A 3.5 kg current profiler hangs under a flat 3 mm plate that closes a flooded well. The plate has holes for its screws and cable, and water must not rise through them. That seal is yours to design.

The profiler's top face is flat and 132 mm across. Four M6 screws pull it up against the plate. They stand on a 100 mm circle, at 57, 135, 225 and 315 degrees from the x axis; the odd one makes the instrument fit one way round. The cable leaves at the centre, through a 30 mm hole in the plate. The joint stays shut for months, in river water, and the profiler must not rock on it. Quantity: 300 a year.

This joint is screwed up hard and seldom opened, and the instrument must hang steady. That favours thin solid rubber over sponge: EPDM sheet, 1.2 mm thick, squeezed to about 1 mm.

It is a ring, laser cut, 132 mm outside to match the profiler's face. Water comes from outside, so the land that matters lies outside the screws: 66 - 50 - 3.3 = 12.7 mm wide. It shuts off the screw holes and the cable's hole together.

The bore is 84 mm, well clear of the cable, and leaves 4.7 mm of rubber inside each screw hole. The four 6.6 mm holes follow the screws, with the first at 57 degrees.

The part in FreeCAD (millimetres):

```python
"""Profiler gasket. It shuts the well off from the plate's screw holes and from the hole for the lead."""

import math

import FreeCAD as App
import Part
from FreeCAD import Vector

CLEAR = {3: 3.4, 4: 4.5, 5: 5.5, 6: 6.6}  # clearance holes
GASKET_FREE = 1.2  # sheet rubber, before it is squeezed
SCREW_KEY = 12
PROFILER_D = 132
PROFILER_PCD = 100


def sin(degrees):
    return math.sin(math.radians(degrees))


def cos(degrees):
    return math.cos(math.radians(degrees))


def ring_of(radius, count, start=0.0):
    return [Vector(radius * cos(start + 360 * k / count), radius * sin(start + 360 * k / count), 0) for k in range(count)]


def profiler_screws():
    return [*ring_of(PROFILER_PCD / 2, 1, 45 + SCREW_KEY), *ring_of(PROFILER_PCD / 2, 4, 45)[1:]]


d = PROFILER_D
bore = PROFILER_PCD - 16
holes = profiler_screws()
hole = CLEAR[6]
thick = GASKET_FREE

ring = Part.makeCylinder(d / 2, thick)
ring = ring.cut(Part.makeCylinder(bore / 2, thick))
for p in holes:
    ring = ring.cut(Part.makeCylinder(hole / 2, thick, p))

result = ring
Part.show(result)
```
